- Leads a 6 mm conductor rod through the earthed back wall of a vacuum chamber, insulated and leak-tight.
- Datum: the wall's outer face, a milled land 38 across. The wall is 9.5 thick there, with a 14.2 mm hole.
- Inside, a ceramic ring of bore 14.2 lies on the wall, 8 thick. A metal bar at the rod's potential lies on that ring, 17.5 inward of the datum.
- Outside, the rod has a flat collar 20 across. A nut at its inner end pulls collar, insulator, wall, ring and bar together, and must stay tight for years.
- Seals: O-ring 19 x 2.5 against the wall, and 9 x 2.5 under the collar. Wall and collar are plain.
- Up to 1,400 V peak at 40 kHz and 1 A; room air outside, vacuum and warm plasma inside.
- 400 a year, two to a machine.

The nut's force passes through this part for good. PTFE would creep under it and the seals would lose their squeeze, so I use machinable ceramic, turned, with the two ring grooves milled.

A flange 32 across and 12 thick stands on the outer land. From the edge of the rod's collar to the wall, the way over its surface is 5 + 1.4 + 11 = 17 mm.

A sleeve 14 across fills the 14.2 hole and keeps 3.9 mm of ceramic between the 6.2 bore and the wall. It is 16.5 long and ends 1 mm short of the bar. If it touched, the nut would press on the sleeve instead of on ring and wall. Its end is chamfered 0.5 to enter the hole.

Both grooves are 1.9 deep, which squeezes the 2.5 mm cord by 24%. Air pressure adds at most 0.101 x 0.785 x 26² = 54 N.

The part in FreeCAD (millimetres):

```python
"""Feedthrough insulator. Its flange lies on the outside of the chamber at z = 0."""

import FreeCAD as App
import Part
from FreeCAD import Vector

BEVEL = 0.5
BACK_T = 10
LAND_DEEP = 0.5
LAND_T = BACK_T - LAND_DEEP
BUS_PAD_T = 8
FEED_HOLE, FEED_D, FEED_T, FEED_BORE, WALL_SEAL, COLLAR_SEAL = 14.2, 32, 12, 6.2, (19, 2.5), (9, 2.5)
FEED_SLEEVE_L = LAND_T + BUS_PAD_T - 1  # it ends short of the bus bar, also where the plate is rolled thin


def tube(outside, bore, z0, z1):
    base = Vector(0, 0, z0)
    return Part.makeCylinder(outside / 2, z1 - z0, base).cut(Part.makeCylinder(bore / 2, z1 - z0, base))


def gland(ring_bore, cord):
    """Outside, inside and depth of the groove for an O-ring between two faces, squeezed 24%."""
    return ring_bore + 2.8 * cord, ring_bore, 0.76 * cord


def edges_at(shape, z):
    return [e for e in shape.Edges if abs(e.CenterOfMass.z - z) < 1e-4]


flange = Part.makeCylinder(FEED_D / 2, FEED_T)
sleeve = Part.makeCylinder(FEED_HOLE / 2 - 0.1, FEED_SLEEVE_L, Vector(0, 0, -FEED_SLEEVE_L))
part = flange.fuse(sleeve).removeSplitter()
part = part.makeChamfer(BEVEL, edges_at(part, -FEED_SLEEVE_L))
part = part.makeChamfer(1, edges_at(part, FEED_T))

bore = Part.makeCylinder(FEED_BORE / 2, FEED_SLEEVE_L + FEED_T + 2, Vector(0, 0, -FEED_SLEEVE_L - 1))
part = part.cut(bore)

outside, inside, depth = gland(*WALL_SEAL)
part = part.cut(tube(outside, inside, 0, depth))
outside, inside, depth = gland(*COLLAR_SEAL)
part = part.cut(tube(outside, inside, FEED_T - depth, FEED_T))

result = part
Part.show(result)
```
